- Clamps two batteries down side by side in a vehicle.
- Datum: midway between the batteries, on their top faces.
- Each battery weighs 33 kg. Together they are 353 mm wide across the bar's length.
- Their poles stand 135 mm to either side of the bar's centreline, under rubber boots 22 mm across.
- Two upright M8 rods at ±197 mm draw the bar down; their nuts are turned from above.
- Kerbs below hold the batteries sideways. The bar must hold their full weight, 647 N, if a jolt throws them upward.
- Fitters lift it out through a hatch whenever batteries are changed.
- Dry indoor use.
- 400 a year.

Between rods 394 mm apart a flat strip would bow, so the bar is a shallow channel, folded from 3 mm S235: 41 mm wide, 18 mm high and 422 mm long.

The legs point up. The smooth back then lies on the battery cases, and the nuts sit between the legs, where a socket has 35 mm of width. But the legs' cut edges then meet the fitters' hands, and would cut them if left sharp, so they are broken by 0.3 mm before plating. The program draws them square and notes the break.

With 647 N spread over the batteries, the middle sees about 35 Nm. On a section modulus of 460 mm³ that is 76 MPa.

The 9 mm holes drop easily over the M8 rods. The bar ends 14 mm beyond them, and its width keeps it over 100 mm from the pole boots. It is zinc plated, as paint would chip under the nuts each time that it comes off.

CAD program (build123d, mm):

```python
"""Battery bar."""

from build123d import *

Z = Vector(0, 0, 1)
SIDES = (-1, 1)  # left, right
EDGE_BREAK = 0.3  # the legs' long cut edges are broken so much before plating, and are drawn square
BATTERY_W = 175
BATTERY_X = (-344, -166)
BATTERY_MID = sum(BATTERY_X) / 2
BATTERY_RODS = [BATTERY_MID + s * (BATTERY_W + 22) for s in SIDES]


def rounded(corners):
    """A face through corners (x, y) or (x, y, radius)."""
    with BuildSketch(mode=Mode.PRIVATE) as face:
        with BuildLine():
            Polyline([c[:2] for c in corners], close=True)
        make_face()
        for x, y, radius in (c for c in corners if len(c) > 2):
            fillet(face.vertices().sort_by_distance((x, y, 0))[0], radius)
    return face.sketch if face.face().normal_at().Z > 0 else rounded(corners[::-1])


def folded(middle, thickness):
    """The section of a bent sheet along its middle line; each inside radius is one thickness."""
    points = [Vector(p) for p in middle]
    ways = [(b - a).normalized() for a, b in zip(points, points[1:])]
    sides = []
    for side in SIDES:
        row = []
        for p, a, b in zip(points, [ways[0], *ways], [*ways, ways[-1]]):
            q = p + Z.cross(a + b) * (side * thickness / 2 / (1 + a.dot(b)))
            turn = a.cross(b).Z * side
            row.append((q.X, q.Y) if abs(turn) < 1e-9 else (q.X, q.Y, thickness if turn > 0 else 2 * thickness))
        sides.append(row)
    return rounded(sides[0] + sides[1][::-1])


with BuildPart() as bar:
    with BuildSketch(Plane.YZ):
        add(folded([(-19, 18), (-19, 1.5), (19, 1.5), (19, 18)], 3))
    extrude(amount=BATTERY_W + 36, both=True)
    with Locations([(x - BATTERY_MID, 0) for x in BATTERY_RODS]):
        Hole(4.5)

result = bar.part
```
